- Fixed body and rigid internal gear of a strain wave reducer. Datum: the motor adapter's face, positive toward the output.
- Flexible cup: 200 teeth from −2 to 10, cut by a module 0.3, 14.5° hob, shift 5.5, 0.2 extra thickness. A cam holds it oval through a ball bearing, whose balls run at 3.5; there its tip radius is 32.19 on the major axis, 31.61 on the minor. The cup enters from the front; ratio 100.
- Output bearing: seats at 27.5; bore 70 H6, 3.9 deep; sixteen M3 screws on 79 reaching in 6; 72 × 1 face O-ring.
- Fixed link: 86 H7 bore, entered from behind; eight M5 bolts on 96.
- Motor adapter: 67 H7 bore, 4 deep, with pockets for the bolt heads; eight M5 screws on 96, midway between the bolts; 80 × 2 face O-ring.
- Loads: 284 Nm peak; 140 Nm tilting with 1,400 N side force.
- Grease inside, workshop dust outside.
- 3,000 a year.

Two lobes and a ratio of 100 call for 202 teeth. Cutting them straight into the body saves a joint and a centring fit. Ductile iron is sand-cast near shape, since a solid blank would mostly become chips, then turned all over.

The teeth are broached. The 66 mm throat and the relief ahead of them are therefore wider than the 64.6 mm roots, and the throat also lets the oval cup pass. The roots stay 0.11 mm clear of the cup's tips. The tooth tips are eased by 0.07 a flank so that loaded teeth slide in.

Only the 107 mm flange, 10 thick, is wider than the link's bore. An 86 mm pilot 5 long centres it, and the barrel drops to 85. The bearing's spigot is 69.99 js6, which always enters the H6 bore with little play. M3 holes are tapped 8 deep for the 6 mm of screw. Each O-ring lies in a face groove outside its pilot.

The model, in CadQuery:

```python
"""Housing."""

import math
import cadquery as cq

EDGE = 0.3  # broken edge
LEAD = 0.5  # lead-in of bores, seats and spigots
SINK = 0.3  # countersink of a hole's mouth
ROOT_R = 0.4  # at the root of a turned shoulder
SPIGOT_PLAY = 0.01  # taken off the spigots that centre the cup in the rigid gear; they are js6 in H6 bores
PITCH = {3: 0.5, 5: 0.8, 6: 1.0, 8: 1.25}  # ISO 261 coarse threads
CUP_TEETH = 200
RING_TEETH = 202
WAVE = 0.29  # the cam lifts the rim so far on its major axis and lets it fall as far on the minor
MODULE, PRESSURE_ANGLE, SHIFT = 0.3, 14.5, 5.5
TOOTH_EXTRA = 0.2  # the hob leaves the teeth so much thicker than the standard rack would
RING_TIP_D, RING_ROOT_D = 63.55, 64.6  # over the balls, teeth engage 0.41 on the major axis and clear by 0.16 on the minor
TIP_RELIEF, TIP_RELIEF_H = 0.07, 0.1  # eased off each flank of the rigid gear, so that loaded tips slide in
FLANK_ROOM = 0.005  # off each flank of the rigid gear, for the teeth beside the major axis, which close the mesh at rest
FLANGE_D, FLANGE_T = 107, 10
PILOT_D, PILOT_L = 86, 5  # h7, centres the unit in the fixed link
BARREL_D, HOUSING_L = 85, 27.5
BOLT_CIRCLE, BOLTS, BOLT_HOLE = 96, 8, 5.5  # ISO 273 medium holes for M5 bolts
ADAPTER_THREAD, ADAPTER_ANGLE = 5, 180 / BOLTS  # midway between the bolt holes, for the motor adapter
MOTOR_PILOT_D, MOTOR_PILOT_L = 67, 3  # h7, centres the motor adapter
MOTOR_GROOVE_D, MOTOR_GROOVE_W, MOTOR_GROOVE_L = 80.2, 2.7, 1.5  # ISO 3601-2 face groove for a 2 mm cord
SPIGOT_D, SPIGOT_L = 70, 3.7  # centres the output bearing over a land of 3
THROAT_D, THROAT_AT = 66, 24  # the cup's teeth pass through here
TEETH_END_AT, TEETH_LEAD_L = 9.5, 1  # the cup enters over this lead-in
RELIEF_D, RELIEF_AT, RELIEF_CORNER = 72, 13, 1  # conical grease room ahead of the teeth
JOINT_GROOVE_D = 71.4
GROOVE_W, GROOVE_L = 1.4, 0.75  # ISO 3601-2 face groove for a 1 mm cord
SCREW_CIRCLE = 79
RING_SCREWS = 16
RING_THREAD = 3
RING_TAP_L, RING_DRILL_L, DRILL_POINT = 8, 10, 140  # blind holes in the housing


def half_section(corners):
    """The outline through corners (radius, z) in the XZ plane; a third number rounds that corner."""
    points = [corner[:2] for corner in corners]
    section = cq.Sketch().polygon(points + points[:1])
    for r, z, radius in (corner for corner in corners if len(corner) == 3):
        section = section.reset().vertices(cq.selectors.NearestToPointSelector((r, z, 0))).fillet(radius)
    return section.reset()


def from_above(z):
    return cq.Workplane("XY", origin=(0, 0, z))


def from_below(z):
    return cq.Workplane(cq.Plane((0, 0, z), (1, 0, 0), (0, 0, -1)))


def polar(radius, degrees):
    return radius * math.cos(math.radians(degrees)), radius * math.sin(math.radians(degrees))


def tooth_thickness(d):
    """Of the cup's involute tooth over the balls, on the circle of diameter d."""
    pressure = math.radians(PRESSURE_ANGLE)
    there = math.acos(MODULE * CUP_TEETH * math.cos(pressure) / d)
    reference = (math.pi / 2 + 2 * SHIFT * math.tan(pressure) + TOOTH_EXTRA / MODULE) / CUP_TEETH
    return d * (reference + math.tan(pressure) - pressure - math.tan(there) + there)


def ring_gear_outline():
    """Each gap of the rigid gear is a tooth of the cup as it stands on the major axis, over the balls; one lies on +X."""
    flank = [(RING_TIP_D, TIP_RELIEF), (RING_TIP_D + 2 * TIP_RELIEF_H, 0), (RING_ROOT_D, 0)]
    return [polar(d / 2, 360 * k / RING_TEETH + side * math.degrees((tooth_thickness(d - 2 * WAVE) + 2 * (relief + FLANK_ROOM)) / d))
            for k in range(RING_TEETH) for side in (-1, 1) for d, relief in flank[::-side]]


def face_groove(inner_d, width, z):
    """The plan of an O-ring's groove, in the face at z."""
    return from_above(z).circle(inner_d / 2 + width).circle(inner_d / 2)


def housing_section():
    """From the motor pilot: the rear and the flange's rim, the barrel, and the bore from its front."""
    flange, pilot, barrel, spigot = FLANGE_D / 2, PILOT_D / 2, BARREL_D / 2, (SPIGOT_D - SPIGOT_PLAY) / 2
    motor, throat, relief, gear = MOTOR_PILOT_D / 2, THROAT_D / 2, RELIEF_D / 2, RING_TIP_D / 2
    back, top = -MOTOR_PILOT_L, HOUSING_L + SPIGOT_L
    rear = [(motor - EDGE, back), (motor, back + EDGE), (motor, 0, ROOT_R), (flange - LEAD, 0), (flange, LEAD)]
    front = [(flange, FLANGE_T - LEAD), (flange - LEAD, FLANGE_T), (pilot, FLANGE_T, ROOT_R), (pilot, FLANGE_T + PILOT_L - LEAD),
             (barrel, FLANGE_T + PILOT_L), (barrel, HOUSING_L - EDGE), (barrel - EDGE, HOUSING_L),
             (spigot, HOUSING_L, ROOT_R), (spigot, top - EDGE), (spigot - EDGE, top)]
    bore = [(throat + LEAD, top), (throat, top - LEAD), (throat, THROAT_AT), (relief, RELIEF_AT), (relief, TEETH_END_AT + RELIEF_CORNER),
            (relief - RELIEF_CORNER, TEETH_END_AT), (gear + LEAD, TEETH_END_AT), (gear, TEETH_END_AT - TEETH_LEAD_L),
            (gear, back + LEAD), (gear + LEAD, back)]
    return rear, front, bore


rear, front, bore = housing_section()
core = (RING_THREAD - PITCH[RING_THREAD]) / 2

housing = (
    cq.Workplane("XZ")
    .placeSketch(half_section(rear + front + bore))
    .revolve(360, (0, 0, 0), (0, 1, 0))
    .cut(face_groove(MOTOR_GROOVE_D, MOTOR_GROOVE_W, 0).extrude(MOTOR_GROOVE_L))
    .cut(face_groove(JOINT_GROOVE_D, GROOVE_W, HOUSING_L).extrude(-GROOVE_L))
)

for side in (from_above(FLANGE_T), from_below(0)):
    housing = (
        housing.copyWorkplane(side)
        .polarArray(BOLT_CIRCLE / 2, 0, 360, BOLTS)
        .cskHole(BOLT_HOLE, BOLT_HOLE + 2 * SINK, 90, FLANGE_T)
        .polarArray(BOLT_CIRCLE / 2, ADAPTER_ANGLE, 360, BOLTS)
        .cskHole(ADAPTER_THREAD, ADAPTER_THREAD + 2 * SINK, 90, FLANGE_T)
    )

drill_point = cq.Solid.makeCone(core, 0, core / math.tan(math.radians(DRILL_POINT / 2)))
housing = (
    housing.copyWorkplane(from_above(HOUSING_L))
    .polarArray(SCREW_CIRCLE / 2, 0, 360, RING_SCREWS)
    .cskHole(RING_THREAD, RING_THREAD + 2 * SINK, 90, RING_TAP_L)
    .polarArray(SCREW_CIRCLE / 2, 0, 360, RING_SCREWS)
    .hole(2 * core, RING_DRILL_L)
    .cut(
        from_below(HOUSING_L - RING_DRILL_L)
        .polarArray(SCREW_CIRCLE / 2, 0, 360, RING_SCREWS)
        .eachpoint(lambda loc: drill_point.moved(loc), True)
    )
)

teeth = from_above(RELIEF_AT).polyline(ring_gear_outline()).close().extrude(-RELIEF_AT - MOTOR_PILOT_L)
result = housing.cut(teeth)
```
